- Lower deck of a cargo drone. A matching deck 36 mm above shares the arms' bending.
- Datum: centre; y aft, x to the right as seen from in front of the nose, mm.
- Four arm clamps on 45 degree lines from (0, ±18). Along/across each line: M3 at 174/±29, 150/±32, 128/±51, 107.5/0. Clamp screws reached from below at 185/21, 107.5/21, 114/61, on the left looking outward.
- Legs: M4 at (±95, ±20.5), (±111, ±20.5).
- Battery cage, screwed from below: M4 at (±77, 0), (±77, ±72); 300 N down.
- M3: circuit board (±37.5, 33), (±37.5, -54); battery sockets (±8, 173), (±24, 173); camera (±14, -138), (±14, -166).
- 16 mm switch at (96, 42); 12 mm grommet holes at (±24, -106); radio screws reached at (±26, 112).
- Each rotor lifts 118 N, 487 mm along its line.
- Rain; 150 a year.

Arms, legs and battery cage all meet at this deck, so it is one flat sheet with all the hole positions cut in one clamping. It is 2 mm phenolic laminate, drilled and routed.

At an arm's outer screws the moment is 118 N × 313 mm = 37 N m. Shared by two decks 38 mm apart between mid-planes, that is about 970 N of pull in this one. A strip 60 mm wide, less two holes, has 106 mm², so it sees 9 MPa.

The outline is 370 mm long and reaches out at the corners for the clamps. Between the arms it draws in to 234 mm, which leaves 3.75 mm of sheet outside the outer leg holes.

The cage's holes are 5.4 mm, for press-in nuts, so its screws go in from below with no spanner above. Holes of 6 mm pass a key to the clamp screws, so an arm comes out with the decks closed. Two of 7 mm reach the radio's.

The model, in CadQuery:

```python
"""Bottom plate."""

from math import sqrt
import cadquery as cq

CLEAR = {2: 2.4, 2.5: 2.9, 3: 3.4, 4: 4.5}
ARM_SHIFT = 18
ARM_PIN = 107.5
PLATE_T = 2
PLATE_QUARTER = [(117, 49, 5), (127, 49, 6), (156, 135, 4), (117, 174, 10), (74, 161, 15), (45, 185, 15)]
POSTS = [(174, 29), (150, 32), (128, 51)]  # along and across the arm
ACCESS_D = 7
KEY_HOLE = 6
GROMMET = (12, 8, 16, 2, PLATE_T)
CLAMP_SCREWS = [(185, 21), (ARM_PIN, 21), (114, 61)]


def on_plate(along, across):
    """Where a point of the rear right arm lies on the centre plates."""
    return (along - across) / sqrt(2), ARM_SHIFT + (along + across) / sqrt(2)


def four(x, y):
    return [(x, y), (-x, y), (-x, -y), (x, -y)]


def pair(x, y):
    return [(x, y), (-x, y)]


def both_sides(points):
    return [(x, s * y) for x, y in points for s in (1, -1)]


POST_HOLES = [p for post in both_sides(POSTS) for p in four(*on_plate(*post))]
ARM_PINS = four(*on_plate(ARM_PIN, 0))
LEG_SCREWS = both_sides([(95, 20.5), (111, 20.5)])
RADIO_Y = 80.5
MODEM_Y = -1.5
MODEM_HOLES = four(26, 33)
CAGE_HANGERS = four(77, 72) + pair(77, 0)
CLINCH = {3: (4.2, 6.3, 1.5), 4: (5.4, 7.9, 2)}  # shank, body, height
MAIN_AT = pair(16, 173)
MAIN_THREADS = pair(8, 0)
PDB_HOLES = pair(37.5, 33) + pair(37.5, -54)
BUTTON_AT = (96, 42)
BUTTON_HOLE = 16
NOSE_Y = -152
MOUNT_SCREWS = [(x, NOSE_Y + y) for x, y in four(14, 14)]
BELLY_GROMMETS = pair(-24, -106)


def outline(corners, thickness):
    """A plate through corners (x, y, radius), rounded at each."""
    plate = cq.Workplane("XY").polyline([c[:2] for c in corners]).close().extrude(thickness)
    for x, y, radius in corners:
        plate = plate.edges(cq.selectors.NearestToPointSelector((x, y, thickness / 2))).fillet(radius)
    return plate


def about_x(half):
    return half + [(x, -y, r) for x, y, r in reversed(half)]


def about_y(half):
    return half + [(-x, y, r) for x, y, r in reversed(half)]


def shifted(points, by):
    return [(x + by[0], y + by[1]) for x, y in points]


def perforated(plate, holes):
    for points, d in holes:
        plate = plate.faces(">Z").workplane(origin=(0, 0, 0)).pushPoints(points).hole(d)
    return plate


SHARED_HOLES = [(POST_HOLES + ARM_PINS, CLEAR[3]), (LEG_SCREWS + [(-x, y) for x, y in LEG_SCREWS], CLEAR[4])]
DECK_RADIO = shifted(MODEM_HOLES, (0, RADIO_Y + MODEM_Y))
MAIN_SCREWS = [p for x, y in MAIN_AT for p in shifted(MAIN_THREADS, (x, y))]
CLAMP_KEYHOLES = [p for along, across in CLAMP_SCREWS for p in four(*on_plate(along, across))[::2] + four(*on_plate(along, -across))[1::2]]

result = perforated(outline(about_x(about_y(PLATE_QUARTER)), PLATE_T), SHARED_HOLES + [
    (PDB_HOLES + MAIN_SCREWS + MOUNT_SCREWS, CLEAR[3]), (BELLY_GROMMETS, GROMMET[0]), (CAGE_HANGERS, CLINCH[4][0]), ([BUTTON_AT], BUTTON_HOLE + 0.2),
    (DECK_RADIO[:2], ACCESS_D),  # for the radio's rear screws
    (CLAMP_KEYHOLES, KEY_HOLE)])  # with these screws slack and its pin screw out, an arm pulls out of the closed frame
```
